A small robot has one arm that never moves, cut as a flat plate. To look like a sleeve from all sides, it needs two oval rings at the wrist. Design the ring.

Datum: 0 at the arm's inner edge, the side nearest the body, counting outward.

- The arm is 3 mm thick and 30 mm wide at the wrist. For each ring it has a slot for a 3 mm plate, open at the outer edge and ending at 18.
- The two rings are the same and stand 13.5 mm apart, square to the arm.
- The body wall is at −18.
- The rings should stand out equally from both faces of the arm and show beyond both its edges.
- Children handle them. No sharp corners, glue or tools; they must pull off again.
- 6,000 a year.

There is no working load here, only looks and handling. A flat oval across the arm suggests a sleeve with a single plate. It measures 41 × 24 mm, so it stands 10.5 mm proud of each face of the arm.

A slot runs from the inner end to the oval's middle, and the ring is pushed on from outside until the two slots meet at 18. The oval then reaches from −2.5 to 38.5. It shows past both edges and keeps 15.5 mm from the body.

The slot is 2.9 mm wide for the 3 mm arm, so it grips by friction, and a 0.5 mm lead-in starts it. The outline is four arcs, with 7 mm radii at the ends, so there is no pointed end to catch a hand. It is laser-cut from 3 mm plywood.

The part in OpenSCAD (millimetres):

```openscad
// Cuff. A four-arc oval. The origin is its middle, at 18 from the arm's inner edge; x points outward.

$fn = 360;

SHEET = 3; // basswood plywood as its batch measures, 2.7 to 3.2; the slot's width follows it, lengths stay
GRIP = 0.1; // every slot is this much tighter than what it takes; the kit has no glue
SLOT = SHEET - GRIP;
LEAD_IN = 0.5; // chamfer on the slot's mouth
CUFF_L = 41;
CUFF_W = 24;
CUFF_END_R = 7;

function mirrored(half) =
    concat(half, [for (i = [len(half) - 1:-1:0]) [-half[i][0], half[i][1]]]);

// An open slot for a crossing plate, from 'mouth' on the edge toward 'angle'.
module halving(mouth, depth, angle) {
    half = SLOT / 2;
    translate(mouth)
        rotate(angle - 90)
            polygon(mirrored([[half + LEAD_IN, -1], [half + LEAD_IN, 0], [half, LEAD_IN], [half, depth]]));
}

a = CUFF_L / 2;
b = CUFF_W / 2;
r = CUFF_END_R;
flank = (a * a + b * b - 2 * a * r) / (2 * (b - r));

// Two flanks of radius 'flank', joined by ends of radius 'r'.
module plan() {
    offset(r = r)
        intersection() {
            translate([0, b - flank]) circle(flank - r);
            translate([0, flank - b]) circle(flank - r);
        }
}

linear_extrude(SHEET)
    difference() {
        plan();
        halving([LEAD_IN - a, 0], a - LEAD_IN, 0);
    }
```
